We want a robot to turn a little more than half a circle each way, so its end stop has to give way before it holds. Design the piece that moves.

It runs on a level rod of 24.95 mm, 57 mm each way. The rod lies across a radius, 267 mm from the robot's vertical axis, with a milled iron floor 27 mm below its centre. A turning disc of 245 mm radius passes beside it. On the disc's rim a cast aluminium lug, 30 mm wide and reaching 284 mm from the robot's axis, comes round from either side; its underside is 29 mm above the rod's centre. The lug pushes the piece along until a 40 mm ring buffer on the rod stops it.

In a crash the push is 26 kN at first, then 13.5 kN. Oil and sealant may lie on the floor. Quantity: 300 a year, one per robot.

The piece is a block on the rod with a horn that stands up into the lug's path. I mill it from C45 bar and blacken it.

Across the rod it is 34 mm wide. Its inner face then lies 250 mm from the robot's axis, 5 mm clear of the disc. It is 50 mm long along the rod, to guide it against tipping, and its bore is reamed to 25 mm. The underside clears the floor by 0.5 mm, so the floor keeps it upright.

The horn rises to 55 mm above the rod's centre and overlaps the lug by 26 mm. It is 24 mm thick. The push acts 22 mm above its root: 26 kN × 22 mm / 3,264 mm³ = 175 MPa. At the buffer the lug stands 6° askew and bears near the horn's outer edge, 14 mm from the middle, which also twists the root: 26 kN × 14 mm / 4,460 mm³ = 82 MPa of shear. Together that is √(175² + 3 × 82²) = 225 MPa, which C45 bears, as it yields at about 300 MPa. The shoulders beside the horn are cut down to 20 mm above the rod's centre, and the lug passes over them.

The part in OpenSCAD (millimetres):

```openscad
// Stop slider.

$fn = 96;

eps = 0.01;

box_height = 305;
rod_d = 25;
rod_z = 330;
slider_floor = box_height - 2;
slider_size = [34, 50];
// the slider's heights are from the rod
horn_thick = 24;
horn_top = 385 - rod_z;
slider_top = 20;
slider_bottom = slider_floor + 0.5 - rod_z;

// A block centred on the z axis, from one height to another.
module block(length, width, bottom, top) {
    translate([-length / 2, -width / 2, bottom])
        cube([length, width, top - bottom]);
}

module slider() {
    difference() {
        union() {
            block(slider_size[0], slider_size[1], slider_bottom, slider_top);
            block(slider_size[0], horn_thick, slider_bottom, horn_top);
        }
        // rod bore
        rotate([90, 0, 0])
            cylinder(d = rod_d, h = slider_size[1] + 2 * eps, center = true);
    }
}

slider();
```
